A band of green light runs along a robot's right side, to show people in a corridor that it is active. This is its cover; 1,000 a year.

Datum: floor, under the robot's middle; x right, y forward, z up.

- Body surface: |x/a|^n + |y/b|^n = 1. At z = 610, 680 and 750: a = 208, 203, 203; to the rear b = 251, 249, 249 and n = 6.2, 8.5, 9; to the front b = 245, 244, 244 and n = 3.7, 4, 4.
- The groove's middle line is z = 696 + 0.068y. It is 26 mm high at x = 200, with walls that open outward by 1.5 degrees. It runs from x = 173 on the rear face, round the corner, to y = 148.
- Steps 3.5 mm wide above and below, and 0.5 mm wide at the two ends, 3.1 mm below the surface, carry the cover.
- LEDs between the steps reach to 3.6 mm below the surface.
- It must lie flush, with no screws showing, and survive knocks from luggage.

The cover bends round a tight corner and follows a curved side, so it is moulded to shape; a flat strip would spring off its glue. Green polycarbonate colours the light and takes knocks better than acrylic.

It is 3 mm thick all over. With 0.1 mm of adhesive on the steps it lies flush with the body, and its back clears the LEDs by 0.6 mm. The steps support both long edges, so a knock goes into the shell and not into the LEDs, and no screws are needed.

The edges follow the groove's 1.5 degree flare, with a 0.3 mm gap above, below and at the rear end. The cover therefore drops in from outside. It does not centre itself: on the steps it can still slip 0.3 mm up or down, so 0.3 mm shims above and below hold it until the adhesive sets. The front end stops at y = 147, 1 mm short of the groove's end. Polycarbonate shrinks by 0.5 to 0.7% in the mould, so the cover's 387 mm from front to rear can vary by 0.4 mm either way, and with a gap of only 0.3 mm in front a long one would jam. At y = 147 the cover misses the end step, whose edge lies at y = 147.3, and by itself would leave a 0.3 mm slit through which cleaning water can reach the LEDs. At the rear end it overlaps the step by only 0.2 mm. Once the cover is bonded, both end gaps are therefore filled with neutral-cure silicone, pressed in down to the steps and wiped flush. This closes the slit, and needs two days to cure before the robot is first washed. The model below shows the cover alone.

CAD program (FreeCAD, mm):

```python
"""Right strip lens."""

import math
import FreeCAD as App
import Part
from FreeCAD import Vector

WALL = 3.0
PANE_GAP = 0.3
BODY_ROWS = [
    (330, 264, 261, 260, 2.0, 2.0),
    (400, 247, 260, 255, 2.2, 2.15),
    (470, 231, 258, 251, 2.9, 2.5),
    (540, 217, 255, 247, 4.0, 3.1),
    (610, 208, 251, 245, 6.2, 3.7),
    (680, 203, 249, 244, 8.5, 4.0),
    (750, 203, 249, 244, 9.0, 4.0),
    (820, 206, 253, 245, 9.2, 4.0),
    (890, 211, 260, 247, 9.5, 4.0),
    (960, 214, 264, 249, 9.8, 4.0),
    (1030, 215, 265, 249, 10.0, 4.0),
]
STRIP_H = 26
STRIP_SLOPE = 3.9
STRIP_Z = 696
STRIP_X0 = 173
STRIP_Y1 = 148


def tan(degrees):
    return math.tan(math.radians(degrees))


def box(x0, x1, y0, y1, z0, z1):
    return Part.makeBox(x1 - x0, y1 - y0, z1 - z0, Vector(x0, y0, z0))


def waist(z, half, rear, front, full_rear, full_front, inset=0.0):
    """The body's outline at one height: two superellipses."""
    points = []
    for k in range(60):
        s, c = math.sin(math.radians(6 * k)), -math.cos(math.radians(6 * k))
        reach, n = (rear, full_rear) if c < 0 else (front, full_front)
        r = (abs(s) ** n + abs(c) ** n) ** (-1 / n)
        normal = Vector(math.copysign(abs(s) ** (n - 1), s) / half, math.copysign(abs(c) ** (n - 1), c) / reach, 0)
        normal.normalize()
        points.append(Vector(half * r * s, reach * r * c, z) - normal * inset)
    curve = Part.BSplineCurve()
    curve.interpolate(Points=points, PeriodicFlag=True, Parameters=[float(k) for k in range(61)])
    return Part.Wire([curve.toShape()])


def skin(inset=0.0):
    """The waisted body, or the room that lies so far inside it."""
    return Part.makeLoft([waist(*row, inset) for row in BODY_ROWS], True, False, False, 8)


def strip_way(height=STRIP_H, grow=0.0):
    """The band that the side light lies in, drafted outward."""
    def section(x):
        half = height / 2 + grow + (x - 200) * tan(1.5)
        ends = (-280, STRIP_Y1 + grow + (x - 200) * tan(1.5))
        (y0, z0), (y1, z1) = [(y, STRIP_Z + y * tan(STRIP_SLOPE)) for y in ends]
        corners = [(y0, z0 - half), (y1, z1 - half), (y1, z1 + half), (y0, z0 + half), (y0, z0 - half)]
        return Part.makePolygon([Vector(x, y, z) for y, z in corners])
    return Part.makeLoft([section(STRIP_X0 - grow), section(230)], True, True)


def make_right_strip_lens():
    lens = skin().common(strip_way(STRIP_H, -PANE_GAP))
    lens = lens.common(box(0, 300, -300, STRIP_Y1 - 1, 600, 800))  # short, so that a long moulding still drops in; silicone seals both ends
    return lens.cut(skin(WALL))


result = make_right_strip_lens()
Part.show(result)
```
